In the air-cooled condenser of a small refrigerator, R404A at up to 32 bar has to cross a stack of 72 aluminium fins and come back through the neighbouring row of holes, giving its heat to the fins. The holes are 7.94 mm wide and 31.75 mm apart, in the fins and in two steel end plates whose outer faces lie 105.2 mm to each side of the condenser's middle; cabinet panels stand 140.9 mm from it. On the right, 6.35 mm copper tubes reach in to 104 mm from the middle and need 8 mm of overlap for a silver-brazed joint. Joints are brazed by hand and should be few; eight pieces go into each product, 16,000 a year.

Out and back in one piece of tube needs no joint on the left side. Two straight tubes with a separate bend would add two brazed joints each time, 16 in a product.

I bend it from copper tube, 7.8 x 0.77 mm. Copper conducts heat well, takes silver braze and is soft enough to be expanded from inside until it grips the fins. The model shows 7.94 x 0.75 mm throughout, the legs' size after expanding; the bend, which the expander doesn't reach, stays at 7.8 x 0.77 mm. Tube bought at 7.94 mm would have no clearance in the 7.94 mm holes and could not be threaded through the fins, so it must be ordered at 7.8 mm, which leaves 0.14 mm.

The legs are 224 mm long. They run from 112 mm left of the middle, where the bend starts 6.8 mm outside the end plate, to 112 mm on the right, which gives the 8 mm overlap. The expander goes in at the open ends and widens their bore too, from 6.26 to 6.44 mm. That takes the 6.35 mm tubes directly, so the ends need no flaring.

The hole spacing sets the bend radius at 15.9 mm, twice the tube's diameter. The bend ends 9 mm short of the cabinet panel. Its outer wall thins to about 0.6 mm, where 32 bar gives 3.2 x 7.8/(2 x 0.6) = 21 MPa, a low stress for soft copper.

The model, in build123d:

```python
"""Hairpin, drawn throughout at its legs' size after expanding.

The origin lies midway between the legs where the bend starts, 112 mm left of the condenser's middle; z points left, so the legs run toward -z.
"""

from build123d import *

HAIRPIN = 7.94
TUBE_WALL = 0.75
SOCKET = 8
TUBE_PITCH = 31.75
COIL_X = 104
CUT = Mode.SUBTRACT


def u_path(leg):
    with BuildLine() as path:
        Line((TUBE_PITCH / 2, 0, -leg), (TUBE_PITCH / 2, 0, 0))
        ThreePointArc((TUBE_PITCH / 2, 0, 0), (0, 0, TUBE_PITCH / 2), (-TUBE_PITCH / 2, 0, 0))
        Line((-TUBE_PITCH / 2, 0, 0), (-TUBE_PITCH / 2, 0, -leg))
    return path.wire()


def hairpin_path():
    return u_path(2 * (COIL_X + SOCKET))


path = hairpin_path()
d = HAIRPIN
wall = TUBE_WALL

with BuildPart() as bent:
    with BuildSketch(Plane(path @ 0, z_dir=path % 0)):
        Circle(d / 2)
        if wall:
            Circle(d / 2 - wall, mode=CUT)
    sweep(path=path)

result = bent.part
```
